If the survey boat floods, it must stay up. Three of these sit end to end on each side of a round instrument well, and the six together must lift at least 9 kg. That makes 900 a year.

With y outboard from the centre line and z up from the hull's inner floor, the deck's underside is at z 160. The well's wall reaches y 113. Beside the well, the hull's side is at y 190 on the floor, y 245 at z 67, y 243 at z 135, and y 230 under the deck. Ahead of the well the side draws in, and the foremost block is turned in by 8 degrees to follow it. A screw boss 16 mm across hangs 13 mm below the deck at y 125. A cable bundle of up to 20 mm must run the length of the row, above any bilge water, which itself must be able to drain past. Everything goes in through a hatch 118 mm long, and nothing may pierce the hull.

Closed-cell polyethylene foam at 30 g a litre keeps its lift when wet and needs no tooling: I saw the block from a bevelled plank.

It is 163 mm tall for a 160 mm space, so it wedges between floor and deck without a screw. The foot is 69 mm wide and the block widens to 125 mm, following the hull's side. With its inner face at y 117, it leaves a gap along the well for bilge water. Both top edges are bevelled by 28 mm; the inner bevel clears the screw boss, the outer one the hull's side.

A 25 mm bore, 110 mm above the foot, carries the cables high and dry. The length of 102 mm passes the 118 mm hatch. Each block holds 1.75 litres and lifts 1.7 kg, so six lift 10.2 kg.

CAD program (CadQuery, mm):

```python
"""Buoyancy block."""

import cadquery as cq

WALL = 4
Z_CHINE = 139
Z_WAIST = 236
Z_KEEL = 68
FOAM_SQUEEZE = 1.5
FOAM_BEVEL = 28
Z_FOAM, FOAM_H = Z_KEEL + WALL - FOAM_SQUEEZE, Z_WAIST - Z_KEEL - 2 * (WALL - FOAM_SQUEEZE)
FOAM_L = 102
FOAM_WIDTHS = (69, 125)  # at the bottom and the chine
FOAM_WAY_D, FOAM_WAY_Y, FOAM_WAY_Z = 25, 33, 110  # the bore carries the harness past the well, above the bilge


def side_foam_section():
    """Outboard from its inner face, and up from its foot."""
    (bottom, chine), shoulder = FOAM_WIDTHS, FOAM_H - FOAM_BEVEL
    return [(0, 0), (bottom, 0), (chine, Z_CHINE + 1 - Z_FOAM), (chine, shoulder), (chine - FOAM_BEVEL, FOAM_H), (FOAM_BEVEL, FOAM_H), (0, shoulder)]


block = (
    cq.Workplane("YZ")
    .polyline(side_foam_section())
    .close()
    .pushPoints([(FOAM_WAY_Y, FOAM_WAY_Z)])
    .circle(FOAM_WAY_D / 2)
    .extrude(FOAM_L / 2, both=True)
)

result = block
```
